- The part joins a robot's roll axis (y) to its bend axis (x) and houses the gears between them. Datum: where the two axes cross.
- Roll reducer, at y = 330: 190 mm pilot, flange 221, sixteen M8 on a 205 circle.
- Bend reducer's output, at x = 16: 142 mm across, fifteen M8 threads at 63 mm radius, from 61 to 299 degrees (0 toward +y), and a 12 mm pin at 60 mm, 30 degrees.
- Gear cartridge, parallel to y at x = 58: seats of 65 mm at its front and 70 mm from y = 215 to 251. It goes in from the rear.
- Gear cover, at x = 103: 76 mm spigot, six M5 on a 90 circle.
- Drive shaft's bearing, on the y axis: 37 mm outside, from y = 242 to 251; it slides in its seat.
- Dust hose's arm, at x = 111: two M6, at y = 80 and 110.
- Zeroing gauges: a 6 mm hole in the flange's rim at y = 316, toward +z, and one in the cheek's rim at x = 22, toward -z.
- For x below 0, a housing of 110 mm radius turns about x, 135 degrees each way. The bend reducer's case, 158 mm across, turns with it and stands out to x = 9. The housing's tool end, which points to -y at mid-travel, is round about its own axis and reaches across to x = 50 at 97 mm off the x axis, 58 at 104, 72 at 124 and 86 from 145 outward.
- Peak torque: 2,400 N m about either axis.
- Grease inside, dust outside.
- 1,500 a year.

All the load passes from a wide round flange into a neck on one side, since the turning housing fills the other. The shape follows: a hollow cone from the roll reducer, narrowing into a neck round the cartridge, then a flat cheek on the bend reducer.

The neck keeps about 10 mm of wall round the 65 mm bore, and grows squarer where it runs into the cheek. I estimate 105 to 130 MPa there at peak, still to be tested. That is too much for a cast aluminium neck under repeated load, so the body is ductile iron.

Sand casting forms the gear rooms with cores; three sides are milled. The 142 mm recess centres the bend reducer. No screw fits under the neck, so fifteen M8 stand round the rest and hold 2,800 N m by friction, and the pin clocks the joint. Both cartridge seats are bored from the rear, the smaller one in front.

The model, in CadQuery:

```python
"""Wrist body."""

import math
import cadquery as cq

AXES = {"X": ((1, 0, 0), (0, 1, 0), (0, 0, 1)), "Y": ((0, 1, 0), (1, 0, 0), (0, 0, 1)), "Z": ((0, 0, 1), (1, 0, 0), (0, 1, 0))}
CENTRE = [(0, 0)]
PITCH = {3: 0.5, 4: 0.7, 5: 0.8, 6: 1, 8: 1.25, 10: 1.5, 12: 1.75, 16: 2, 20: 2.5, 36: 4}  # ISO 261
CLEAR = {3: 3.4, 4: 4.5, 5: 5.5, 6: 6.6, 8: 9, 10: 11, 12: 13.5, 16: 17.5, 20: 22}  # ISO 273 medium
LEAD_IN = 0.5
SEAL_LEAD = (0.9, 2.5)  # 20 degrees, where an O-ring enters a bore or a lip goes over a shaft: across, along
JOURNAL = 0.01  # added to the bore round an outer ring that slides
STOCK = 3  # on the machined faces of castings
EDGE = (LEAD_IN, LEAD_IN)


class Holes:
    def __init__(self, side, level, at, steps=(), thread=None, fit=(), over=0, sealed=0):
        self.side, self.level, self.at, self.steps = side, level, at, steps
        self.thread, self.fit, self.over, self.sealed = thread, fit, over, sealed


def way(side):
    return cq.Vector(AXES[side[1]][0]) * (1 if side[0] == "+" else -1)


def spot(side, level, at=(0, 0)):
    along, first, second = map(cq.Vector, AXES[side[1]])
    return along * level + first * at[0] + second * at[1]


def polar(radius, angle, about=(0, 0)):
    return (about[0] + radius * math.cos(math.radians(angle)), about[1] + radius * math.sin(math.radians(angle)))


def plane(side, level=0, at=(0, 0)):
    return cq.Plane(spot(side, level, at), xDir=spot(side, 0, (1, 0)), normal=way(side))


def sliding(bearing):
    """The bore of an outer ring that is pushed in by hand, or floats: H7."""
    return bearing[1] + JOURNAL


def ring(diameter, count, about=(0, 0), half=True):
    """A bolt circle; with half, the holes straddle the first axis."""
    return [polar(diameter / 2, 360 * (k + 0.5 * half) / count, about) for k in range(count)]


def grease_port(side, level, at, wall, over):
    """A spot-faced port through a cast wall."""
    return Holes(side, level, [at], [(18, 1), (9, wall)], (GREASE_PORT[0], wall + 4, GREASE_PORT[2]), over=over)


def zero_hole(side, level, at, deep, d=8):
    """A reamed hole by which an axis is zeroed."""
    return Holes(side, level, [at], [(d, deep)], fit=(d,))


def centres(a, b):
    return a["module"] * (a["teeth"] + b["teeth"]) / 2


J4_RV = dict(flange=221, back=190, levels=(13, 33, 55, 80), case_holes=ring(205, 16))
J5_RV = dict(carrier=142, carrier_holes=[polar(63, 180 + 17 * k) for k in range(-7, 8)])
B6904 = (20, 37, 9)
GREASE_PORT = (10, 10, 1)
J4_FACE = 385  # the J4 carrier's face, behind the wrist centre
J5_SHAFT_GEAR, J5_LAY_GEAR = dict(module=2, teeth=29), dict(module=2, teeth=29)
LAY_AT = (centres(J5_SHAFT_GEAR, J5_LAY_GEAR), 0)
CARTRIDGE = dict(back=251, collar=70, seat=36, nose=65)
RETAINER = dict(screws=86)
WRIST_BACK = J4_FACE - J4_RV["levels"][2]
J5_FACE, WRIST_COVER_X = 16, 103
WRIST_PLANE = cq.Plane((0, 0, 0), xDir=(0, 1, 0), normal=(0, 0, -1))
WRIST_ROWS = [(8, 14, 100, -46, 46, 4, 0), (45, 14, 100, -47, 47, 4.5, 0), (70, 14, 101, -48, 48, 3.4, 0), (105, 14, 103, -44, 44, 2.1, 0), (140, 13, 103, -43, 43, 2, 0), (185, -12, 103, -56, 56, 2, 0),
              (240, -66, 104, -88, 88, 2, 0), (285, -99, 105, -102, 102, 2, 0), (308, -104, 105, -104, 104, 2, 0)]
WRIST_HOLLOW = [(150, 58, 29), (185, 48, 43), (205, 38, 53), (213, 38, 51)]  # y, x, radius: it keeps the cone's wall even
NOSE_R, CHEEK_R, CHEEK_X, WRIST_FLANGE, NECK_BLEND = 52, 78, (J5_FACE - 4, 34), 28, 9
WRIST_SEAT = Holes("+Y", WRIST_BACK, CENTRE, [(J4_RV["back"], 27), (84, WRIST_BACK - CARTRIDGE["back"]), (sliding(B6904), 89), (30, 92)], fit=(J4_RV["back"], sliding(B6904)), sealed=J4_RV["back"])
CARTRIDGE_SEAT = Holes("+Y", WRIST_BACK - 27, [LAY_AT], [(72, 52), (CARTRIDGE["collar"], 52 + CARTRIDGE["seat"])], fit=(CARTRIDGE["collar"],))
NECK_CORE, NECK_END = 61, 44
NOSE_SEAT = Holes("+Y", CARTRIDGE["back"] - CARTRIDGE["seat"], [LAY_AT], [(CARTRIDGE["nose"], CARTRIDGE["back"] - CARTRIDGE["seat"] - NECK_END)])  # H7; the lead-in is on the cartridge
RETAINER_THREADS = Holes("+Y", CARTRIDGE["back"], ring(RETAINER["screws"], 2, LAY_AT), thread=(6, 13))
RETAINER_ROOMS = Holes("+Y", CARTRIDGE_SEAT.level, RETAINER_THREADS.at, [(24, CARTRIDGE_SEAT.level - CARTRIDGE["back"])])
WRIST_PORTS = [grease_port("+X", 104, (272, 0), 10, 3), grease_port("-X", -100, (272, 0), 32, 2)]
J4_CASE_THREADS = Holes("+Y", WRIST_BACK, J4_RV["case_holes"], thread=(8, 20))
CHEEK_SEAT = Holes("-X", CHEEK_X[0], CENTRE, [(J5_RV["carrier"], J5_FACE - CHEEK_X[0]), (48, 14)], fit=(J5_RV["carrier"],))
BEVEL_ROOM = Holes("+X", WRIST_COVER_X, CENTRE, [(76, 81)], fit=(76,))
J5_CARRIER_HOLES = Holes("+X", CHEEK_X[1], J5_RV["carrier_holes"], [(15, 2), (CLEAR[8], CHEEK_X[1] - J5_FACE)], over=10)
J5_PIN = (12, 15, 15)  # diameter, head, shank; the seat centres the carrier, and this diamond pin clocks it
J5_PIN_ANGLE = 30
J5_PIN_HOLES = Holes("-X", J5_FACE, [polar(60, J5_PIN_ANGLE)], [(J5_PIN[0], J5_PIN[1] + 1)], fit=J5_PIN[:1])
WRIST_COVER_THREADS = Holes("+X", WRIST_COVER_X, ring(90, 6), thread=(5, 12))
WRIST_ZEROS = [zero_hole("+Z", J4_RV["flange"] / 2 + 1, (0, WRIST_BACK - 14), 9, 6), zero_hole("-Z", -CHEEK_R, (22, 0), 7, 6)]
RING_ARM = dict(holes=30)
WRIST_RING_AT = 85
WRIST_RING_THREADS = Holes("+X", WRIST_COVER_X + 8, [(WRIST_RING_AT + 10 + s * RING_ARM["holes"] / 2, 0) for s in (1, -1)], thread=(6, 12))


def section(x, y0, y1, z0, z1, n, mid, slope):
    """The outline across X at x: y0 to y1 wide at height mid, z0 to z1 high. n: 2 an ellipse, 3 full, 6 nearly square. Both halves lean in from mid by slope, the draft."""
    y, half, edges = (y0 + y1) / 2, (y1 - y0) / 2, []
    for high in (z1 - mid, z0 - mid):
        lean = min(slope * abs(high), 0.6 * half)
        turns = [k * math.pi / 400 for k in range(401)]
        rise = [abs(math.sin(t)) ** (2 / n) if 0 < k < 400 else 0 for k, t in enumerate(turns)]
        fine = [cq.Vector(x, y + (half - lean * r) * math.copysign(abs(math.cos(t)) ** (2 / n), math.cos(t)), mid + high * r) for t, r in zip(turns, rise)]
        run = [0]
        for a, b in zip(fine, fine[1:]):
            run.append(run[-1] + (b - a).Length)
        points = [fine[0]]
        for k in range(1, 12):
            s = run[-1] * k / 12
            i = sum(r <= s for r in run) - 1
            points.append(fine[i] + (fine[i + 1] - fine[i]) * ((s - run[i]) / (run[i + 1] - run[i])))
        points.append(fine[-1])
        ways = [cq.Vector(0, -lean, sign * high).normalized() * (run[-1] / 12) for sign in (1, -1)]
        edges.append(cq.Edge.makeSpline(points, tangents=ways, parameters=list(range(13)), scale=False))
    return cq.Wire.assembleEdges(edges)


def even(rows):
    """Rows at even steps, on curves that pass through the given ones and never overshoot them: a loft through uneven sections bulges."""
    steps = [math.hypot(b[0] - a[0], max(abs(v - u) for u, v in zip(a[1:5], b[1:5]))) for a, b in zip(rows, rows[1:])]
    rates = [[(v - u) / h for u, v in zip(a, b)] for a, b, h in zip(rows, rows[1:], steps)]
    slopes = [rates[0], *([2 * p * q / (p + q) if p * q > 0 else 0 for p, q in zip(a, b)] for a, b in zip(rates, rates[1:])), rates[-1]]
    out, count = [], min(max(round(sum(steps) / 50), 14), 24)
    for i in range(count):
        s, k = i * sum(steps) / (count - 1), 0
        while k < len(steps) - 1 and s > steps[k]:
            s, k = s - steps[k], k + 1
        t, h = s / steps[k], steps[k]
        out.append([(1 + 2 * t) * (1 - t) ** 2 * a + t * (1 - t) ** 2 * h * p + t * t * (3 - 2 * t) * b + t * t * (t - 1) * h * q for a, b, p, q in zip(rows[k], rows[k + 1], slopes[k], slopes[k + 1])])
    return out


def body(rows, at, draft=1.5):
    """A smooth solid through rows (x, y0, y1, z0, z1, n, mid) in the plane at."""
    slope = math.tan(math.radians(draft))
    return cq.Workplane(obj=cq.Solid.makeLoft([section(*r, slope).moved(cq.Location(at)) for r in even(rows)]))


def turned(profile, at=cq.Plane.XY()):
    """Revolves (radius, z) corners about the z axis of the plane; a third number rounds that corner."""
    points = [p[:2] for p in profile]
    half = cq.Sketch().polygon([*points, points[0]])
    for r, z, radius in [p for p in profile if len(p) == 3]:
        half = half.reset().vertices(cq.selectors.NearestToPointSelector((r, z, 0))).fillet(radius).reset()
    return cq.Workplane(cq.Plane(at.origin, xDir=at.xDir, normal=-at.yDir)).placeSketch(half).revolve(360, (0, 0, 0), (0, 1, 0))


def pitch(thread):
    return thread[2] if len(thread) == 3 else PITCH[thread[0]]


def mouth(holes, d):
    """The lead-in of a bore that fits: across, along."""
    return SEAL_LEAD if d == holes.sealed else EDGE


def drill(part, *patterns):
    """Bores, counterbores and tapped holes. H7 bores have a lead-in; a tap drill runs three pitches past its thread."""
    for holes in patterns:
        steps, profile, top = list(holes.steps), [(0, holes.over)], holes.over
        if holes.thread:
            size, depth = holes.thread[:2]
            core = size - pitch(holes.thread)
            steps = sorted([s for s in steps if s[0] != core] + [(size, depth), (core, max([depth + 3 * pitch(holes.thread)] + [s[1] for s in steps]))], reverse=True)
        for d, depth in steps:
            across, along = mouth(holes, d)
            profile += [(d / 2 + across, top), (d / 2, top - along)] if d in holes.fit else [(d / 2, top)]
            top = -depth
            profile.append((d / 2, top))
        cutter = turned(profile + [(0, top)]).val()
        part = part.cut(cq.Workplane().newObject([cutter.moved(cq.Location(plane(holes.side, holes.level, at))) for at in holes.at]))
    return part


def face_off(part, *facings):
    """Takes the stock off a face of a casting."""
    for side, level, at, size in facings:
        face = cq.Workplane(plane(side, level, at))
        face = face.rect(*size) if isinstance(size, tuple) else face.circle(size / 2)
        part = part.cut(face.extrude(10))
    return part


# side, level, at, size: a diameter, or the two sides of a rectangle
WRIST_FACES = [("+Y", WRIST_BACK, (0, 0), J4_RV["flange"] + 12), ("-X", CHEEK_X[0], (0, 0), 2 * CHEEK_R + 10), ("+X", WRIST_COVER_X, (0, 0), 2 * NOSE_R + 10),
               ("+X", WRIST_RING_THREADS.level, (WRIST_RING_AT + 10, 0), (70, 44))]


def wrist_skin():
    rim, front = J4_RV["flange"] / 2 + 1, WRIST_BACK - WRIST_FLANGE
    inside = rim - 4  # within the flange's own rounded edge
    flange = turned([(0, front), (rim, front, 3), (rim, WRIST_BACK + STOCK), (0, WRIST_BACK + STOCK)], plane("+Y"))
    skin = body(WRIST_ROWS, WRIST_PLANE).union(flange)
    skin = skin.edges(cq.selectors.BoxSelector((-inside, front - 1, -inside), (inside, front + 1, inside), boundingbox=True)).fillet(3)

    # the cheek and the nose, blended into the neck
    cheek = turned([(0, CHEEK_X[0] - STOCK - 8), (CHEEK_R, CHEEK_X[0] - STOCK - 8), (CHEEK_R, CHEEK_X[1], 6), (NOSE_R, CHEEK_X[1] + 1, NECK_BLEND + 1), (NOSE_R, WRIST_COVER_X + STOCK + 8), (0, WRIST_COVER_X + STOCK + 8)], plane("+X"))
    skin = skin.union(cheek)
    skin = skin.edges(cq.selectors.BoxSelector((CHEEK_X[0] - 5, 0, -CHEEK_R), (WRIST_COVER_X + 5, CHEEK_R + 2, CHEEK_R), boundingbox=True)).fillet(NECK_BLEND)
    skin = face_off(skin, *[(side, level + s * STOCK, at, size) for (side, level, at, size), s in zip(WRIST_FACES[1:3], (-1, 1))])

    pad = (
        cq.Workplane("YZ", origin=(92, WRIST_RING_AT + 10, 0))
        .placeSketch(cq.Sketch().rect(60, 32).vertices().fillet(10).reset())
        .extrude(WRIST_RING_THREADS.level + STOCK - 92, taper=5)
    )
    port = WRIST_PORTS[1]
    boss = turned([(0, -22), (16, -22), (14, 0, 2), (0, 0)], plane(port.side, port.level, port.at[0]))
    return skin.union(pad).union(boss)


def wrist_room():
    hollow = cq.Solid.makeLoft([cq.Workplane("ZX", origin=(x, y, 0)).circle(r).val() for y, x, r in WRIST_HOLLOW], True)
    return (
        turned([(0, 0), (33.5, 0), (33.5, NECK_END + 2), (NECK_CORE / 2, NECK_END + 8), (NECK_CORE / 2, WRIST_BACK), (0, WRIST_BACK)], plane("+Y", 0, LAY_AT))
        .union(turned([(0, WRIST_BACK - 24), (91.5, WRIST_BACK - 24), (92, WRIST_BACK + 40), (0, WRIST_BACK + 40)], plane("+Y")))
        .union(turned([(0, CARTRIDGE["back"] + STOCK), (62, CARTRIDGE["back"] + STOCK, 10), (84, 288, 20), (85, WRIST_BACK), (0, WRIST_BACK)], plane("+Y")))
        .union(cq.Workplane(plane("+X", 24)).circle(35).extrude(WRIST_COVER_X + 40 - 24))
        .union(cq.Workplane(obj=hollow))
    )


wrist = wrist_skin().cut(wrist_room())
wrist = face_off(wrist, *WRIST_FACES)
wrist = drill(wrist, WRIST_SEAT, CARTRIDGE_SEAT, NOSE_SEAT, RETAINER_ROOMS, RETAINER_THREADS, J4_CASE_THREADS)
wrist = drill(wrist, CHEEK_SEAT, BEVEL_ROOM, J5_CARRIER_HOLES, J5_PIN_HOLES, WRIST_COVER_THREADS, WRIST_RING_THREADS, *WRIST_PORTS, *WRIST_ZEROS)

result = wrist
```
